- On rare visits, staff read a transformer's oil level from a gauge on its cover. This part must fill the gauge's windows with blue when the tank is full and leave them empty when the level has dropped.
- Heights count from the guide disc on which it rests when the oil is low. A float lifts it 40 mm from there.
- The windows reach from 44 to 71.
- It moves inside a tube of 30 mm bore and, higher up, a glass of 31 mm bore. It must not rub on either.
- It is carried by a 3 mm rod on the axis, whose upper end has 6 mm of M3 thread.
- Float and rod have about 20 g of lift to spare for it once it stands clear of the oil, including any oil that it holds.
- It lives in mineral oil at up to 100 °C.
- 600 are needed a year.

Window height and travel set the length. At 35 mm the marker stands from 40 to 75 when the tank is full and covers the windows with 4 mm over at each end. When the float is down it ends at 35, 9 mm below the sills.

Weight sets the rest. A solid cylinder of 25 mm would weigh 17.2 cm³ x 1.41 = 24 g, more than the float can carry. I therefore bore it out to 22 mm from the top, which leaves a 1.5 mm wall and about 8 g.

The floor stays 6 mm thick to take the rod's whole M3 thread. Two 5 mm holes through it drain the cup as the oil falls. Without them it would hold 11 cm³, nearly 10 g, and use up almost all the spare lift.

The 25 mm diameter leaves 2.5 mm all round in the tube. I turn it from blue acetal, which withstands the oil and has no paint to lose.

The model, in build123d:

```python
"""Marker."""

from build123d import *

FLOAT_ROD_D = 3
MARKER_D, MARKER_H, MARKER_BORE, MARKER_FLOOR = 25, 35, 22, 6
MARKER_DRAIN_D, MARKER_DRAIN_R = 5, 7.5  # the cup empties when the oil falls
UP = (Align.CENTER, Align.CENTER, Align.MIN)

with BuildPart() as marker:
    Cylinder(MARKER_D / 2, MARKER_H, align=UP)
    with Locations((0, 0, MARKER_H)):
        CounterBoreHole(FLOAT_ROD_D / 2, MARKER_BORE / 2, MARKER_H - MARKER_FLOOR)
    with PolarLocations(MARKER_DRAIN_R, 2):
        Hole(MARKER_DRAIN_D / 2)

result = marker.part
```
